The single key of a handheld remote passes a thumb's press on to a switch and springs back by itself. Dust and crumbs should stay out of the case.

Measure up from the circuit board's top face. The switch is on the key's axis and 1.6 mm high. The case's front wall lies between 5.2 and 6.8 mm, with a round hole 11.5 mm across. Inside the case a ring, 16.6 mm inside and 19 mm outside, comes down round the hole to 1.0 mm above the board; it can hold the key in place. The thumb should find the key without looking.

It is pressed thousands of times in its life, by dry or damp hands, at room temperature. Make 50,000 a year.

Silicone makes key, return spring and seal one part, and it keeps its spring over many presses. A weighed charge is pressed in a mould that parts under the skirt.

The skirt is 19 mm across and 1.2 mm thick. The case's ring leaves it only 1.0 mm, so it is squeezed by 0.2 mm on the board, which holds and seals it without glue.

From the skirt a sloping web, about 0.6 mm thick, rises to the key. It folds under the thumb and pushes the key back.

A plain skirt, squeezed all round, would also shut in the air under the key, about 490 mm³. The 0.5 mm down to the switch takes some 65 mm³ of that, which would add about 2 N to the press, and air that leaked out would hold the key down afterwards. So a groove 1 mm wide and 0.4 mm deep runs across the skirt's underside, from the hollow out to the rim. The squeeze leaves about half its depth open. It opens only into the case, and the ring still seals the skirt's top against dust.

The key is 11 mm across, with 0.25 mm of room in the hole, and stands 1.4 mm above the case so that a thumb finds it. Its upper edge is rounded at 1 mm.

A stem in the middle ends 0.5 mm above the switch, so the squeezed skirt can't hold the switch down. The hollow round the stem saves silicone, and 2.5 mm remain under the thumb.

The part in CadQuery (millimetres):

```python
"""Remote key."""

import cadquery as cq

REMOTE_H = 17
REMOTE_BOARD_T = 1
REMOTE_BOARD_Z = 9.2
REMOTE_DECK = REMOTE_BOARD_Z + REMOTE_BOARD_T
KEY_D = 11
KEY_SKIRT_D = 19
KEY_SKIRT_T = 1.2
KEY_PROUD = 1.4
KEY_SWITCH_H = 1.6
VENT_W, VENT_DEPTH = 1, 0.4  # groove under the skirt that lets the air out of the hollow


def turned(*points):
    """A solid of revolution about z from its half section."""
    return cq.Workplane("XZ").polyline(points).close().revolve(360, (0, 0), (0, 1))


r, skirt, top = KEY_D / 2, KEY_SKIRT_D / 2, REMOTE_H + KEY_PROUD - REMOTE_DECK
stem = KEY_SWITCH_H + 0.5
key = turned((skirt, 0), (skirt, KEY_SKIRT_T), (skirt - 1.7, KEY_SKIRT_T), (r, 3.6), (r - 0.1, top), (0, top), (0, stem), (1.5, stem), (1.7, top - 2.5),
             (r - 1.9, top - 2.5), (r - 1.8, 3), (r - 0.2, 3), (skirt - 2.3, 0.9), (skirt - 2.2, 0))
key = key.faces(">Z").edges("%CIRCLE").fillet(1)
# from the hollow out past the rim
key = key.cut(cq.Workplane("XY").box(5, VENT_W, 2 * VENT_DEPTH).translate((skirt, 0, 0)))

result = key
```
